- Fixed pivot for the links that lock a vacuum valve's gate shut. It stands on the bonnet, the flange that carries the mechanism.
- Datum: the bonnet's joint face and centre. Two 4 mm dowels in the face mark the centre: they stand 39 mm to each side of it, and 19.5 mm off it along the pin's axis.
- Pivot: a 3.96 mm pin of 17-4PH stainless steel, 3.6 mm in front of the face and 20 mm to one side. It must be within 0.05 mm, as the links have no adjustment.
- Bonnet: a pocket 6 mm deep, with a slot in its floor 4.1 mm wide, 20 mm long and 1 mm deeper.
- Links: one on each side of the boss, 10 mm wide, with 4.2 mm between them. They swing through 75°.
- Load when locked: 870 N towards the bonnet and 284 N sideways, in the plane of the links.
- Runs dry in vacuum of 1e-11 mbar. No blind space may trap gas.
- Yearly need: 600.

The pivot's place decides how hard the gate is pressed, and no one adjusts it later. The boss is therefore laser-cut from 4 mm 304L sheet and welded to the bonnet, and only then is its 4 mm hole reamed, measured from the bonnet's face and dowels. Weld pull no longer matters.

The 4 mm sheet leaves 0.1 mm on each side between the links. The foot drops 1 mm into the bonnet's slot, which holds it square for welding. The slot is longer than the foot, so it also vents the space beneath.

The boss is 12 mm wide with a round nose, which leaves 4 mm of metal round the hole. Away from the hole, stress is highest where it leaves the pocket's floor, 9.6 mm from the pin: 284 · 9.6 / (4 · 12² / 6) + 870 / (4 · 12) = 47 MPa, low for 304L. The pin presses on its hole with √(870² + 284²) / (4 · 3.96) = 58 MPa, which won't crush 304L. But the pin can turn in the hole as the links lock, and dry 304L can gall on 17-4PH from about 14 MPa. As drawn, the pivot may therefore seize: the pin must get a sputtered coat of MoS2, about 1 µm thick, which suits the vacuum and hardly changes the play. The coat's life is still to be tested.

The hole lies 0.02 mm further out than the pivot, because the load pushes the pin that far back in its play.

The part in CadQuery (millimetres):

```python
"""Anchor boss. Its hole is reamed after welding, from the bonnet's face and dowels, so the linkage needs no setting.
The origin is the pivot, on one face of the sheet, and x runs into the bonnet; ANCHOR is the pivot's place from the centre of the joint face."""

from math import asin, cos, degrees, radians, sin, sqrt
import cadquery as cq

SEAT_H = 0.5
ROOM_H = 20.4
CASE_END = -120
POCKET_DEPTH = 6
PLAY = 0.04
PIN_D = 4
THICK = 4
GATE_T = 3.5
GATE_GAP = 0.05
LIFT = 1.55
HINGE_DROP = 3.5
WHEEL_D = 20
TRACK_PLAY = 0.15
BEAR = PLAY / 2  # the seating thrust presses each pin to one side of its hole, so the holes that carry it lie so much further out
FORE_RUN = 23.5
TOGGLE_L = 16
TOGGLE_Z = -6.3
AFT_PIN = 8
UPPER_L = 39
LOWER_L = 26
OVER_CENTRE = 3
ANCHOR_Y = -20
ANCHOR_W, ANCHOR_SINK = 12, 1


def polar(length, angle):
    return cq.Vector(length * cos(radians(angle)), length * sin(radians(angle)))


AXLE_Z = (WHEEL_D - ROOM_H) / 2
HINGE_Z = ROOM_H / 2 - SEAT_H - GATE_GAP - GATE_T - HINGE_DROP
FORE_DROP = HINGE_Z - LIFT - AXLE_Z
FRONT_X = CASE_END + WHEEL_D / 2
HINGE_X = FRONT_X + sqrt(FORE_RUN**2 + FORE_DROP**2 - (HINGE_Z - AXLE_Z) ** 2)
TOGGLE_SHUT = degrees(asin((HINGE_Z - TOGGLE_Z) / TOGGLE_L))
AFT_X = HINGE_X + polar(TOGGLE_L, TOGGLE_SHUT).x
CLEVIS = cq.Vector(AFT_X + AFT_PIN, TRACK_PLAY)
SPAN = polar(UPPER_L, 0) + polar(LOWER_L, -OVER_CENTRE)
ANCHOR = cq.Vector(CLEVIS.x + sqrt(SPAN.Length**2 - (CLEVIS.y - ANCHOR_Y) ** 2), ANCHOR_Y)
LENGTH = POCKET_DEPTH + ANCHOR_SINK - ANCHOR.x

result = (
    cq.Workplane("XY")
    .moveTo(0, -ANCHOR_W / 2)
    .lineTo(LENGTH, -ANCHOR_W / 2)
    .lineTo(LENGTH, ANCHOR_W / 2)
    .lineTo(0, ANCHOR_W / 2)
    .threePointArc((-ANCHOR_W / 2, 0), (0, -ANCHOR_W / 2))
    .close()
    .moveTo(-BEAR, 0)
    .circle(PIN_D / 2)
    .extrude(THICK)
)
```
